A servo motor turns a robot's base through this pinion. It sits on the motor's Ø24 shaft, which is 54 mm long from its shoulder, with an 8 mm wide key and an M8 thread in its end. The mating gear has 59 teeth of module 2.5, is 24 mm wide, lies 60 to 84 mm from that shoulder, and has its axis 110 mm away. The pinion goes in on its motor, through a Ø90 opening. Peak torque is 43 N·m and top speed 4,000 rpm, in grease, with frequent reversals; 300 are needed a year.

The centre distance fixes the tooth count: 2 × 110 / 2.5 − 59 = 29. The tip diameter is 77.5 mm, which passes the opening.

At peak torque the teeth carry 43 / 0.03625 = 1,190 N, or about 55 MPa of root bending over 24 mm. Case-hardened 16MnCr5 takes that easily and resists wear from the reversals. The blank is turned, hobbed, broached and hardened, and then the bore is ground so that it runs true on the shaft.

The teeth sit at the far end, beyond a Ø48 hub that leaves 8.7 mm over the keyway. They are 26 mm wide and start 2 mm early, so the whole gear face stays in mesh if the gear sits a little nearer the motor. The Ø24 bore is 55 mm long, 1 mm more than the shaft. A washer in the Ø34 recess behind it therefore clamps the pinion to the shoulder and not the shaft's end.

The model, in CadQuery:

```python
"""J1 pinion."""

import math
import cadquery as cq

KEY_W, KEY_HUB = 8, 3.3
MOTOR_REACH = 58
SHOULDER = 4  # a motor shaft's shoulder stands this far out of its flange
J1_MODULE = 2.5
J1_PINION_TEETH = 29
J1_MOTOR_FACE = 368
J1_GEAR_AT = 280
J1_GEAR_W = 24


def polar(r, angle):
    return r * math.cos(math.radians(angle)), r * math.sin(math.radians(angle))


def half_tooth(module, teeth, r, backlash):
    """Half the angle that an involute tooth takes at radius r."""
    involute = lambda a: math.tan(a) - a
    base = module * teeth / 2 * math.cos(math.radians(20))
    return (math.pi / 2 - backlash / module) / teeth + involute(math.radians(20)) - involute(math.acos(min(base / r, 1)))


BACKLASH = 0.1  # flanks are hobbed and hardened but not ground, for want of a gear grinder


def gear_outline(module, teeth, level):
    """Involute teeth of 20 degrees, the first on the x axis."""
    pitch = module * teeth / 2
    root, radii = pitch - 1.25 * module, [pitch + module * k for k in (-0.85, -0.4, 0, 0.5, 1)]
    flank = [(r, math.degrees(half_tooth(module, teeth, r, BACKLASH))) for r in radii]
    foot = min(flank[0][1] + math.degrees(0.22 * module / root), 170 / teeth)
    outline = cq.Workplane("XY", origin=(0, 0, level)).moveTo(*polar(root, -foot))
    for k in range(teeth):
        a = 360 * k / teeth
        up = [polar(r, a - w) for r, w in flank]
        down = [polar(r, a + w) for r, w in flank[::-1]]
        outline = (
            outline.spline(up, includeCurrent=True)
            .threePointArc(polar(radii[-1], a), down[0])
            .spline([*down[1:], polar(root, a + foot)], includeCurrent=True)
            .lineTo(*polar(root, a + 360 / teeth - foot))
        )
    return outline.close()


def tooth_gaps(module, teeth, start, end):
    ring = cq.Workplane("XY", origin=(0, 0, start)).circle(module * (teeth / 2 + 2)).extrude(end - start)
    return ring.cut(gear_outline(module, teeth, start).extrude(end - start))


C = 0.5


def tip(module, teeth):
    return module * (teeth / 2 + 1)


J1_PINION_L, J1_PINION_SEAT = J1_MOTOR_FACE - SHOULDER - J1_GEAR_AT, MOTOR_REACH - SHOULDER + 1
J1_PINION_FROM = J1_PINION_L - J1_GEAR_W - 2

pinion = (
    cq.Workplane("XY")
    .circle(24)
    .extrude(J1_PINION_FROM)
    .faces(">Z")
    .workplane()
    .circle(tip(J1_MODULE, J1_PINION_TEETH))
    .extrude(J1_PINION_L - J1_PINION_FROM)
    .faces(">Z")
    .workplane()
    .cboreHole(24, 34, J1_PINION_L - J1_PINION_SEAT)
)

# both rims of the toothed part, then the mouths of the bore and the hub's rim
pinion = pinion.edges(cq.selectors.RadiusNthSelector(-1)).chamfer(C)
pinion = pinion.faces(">Z").edges(cq.selectors.RadiusNthSelector(0)).chamfer(C)
pinion = pinion.faces("<Z").edges(cq.selectors.RadiusNthSelector(0)).chamfer(C)
pinion = pinion.faces("<Z").edges(cq.selectors.RadiusNthSelector(-1)).chamfer(1)

pinion = pinion.cut(tooth_gaps(J1_MODULE, J1_PINION_TEETH, J1_PINION_FROM, J1_PINION_L))

keyway = cq.Workplane("XY").box(24 / 2 + KEY_HUB, KEY_W, J1_PINION_SEAT, centered=(False, True, False))
pinion = pinion.cut(keyway)

result = pinion
```
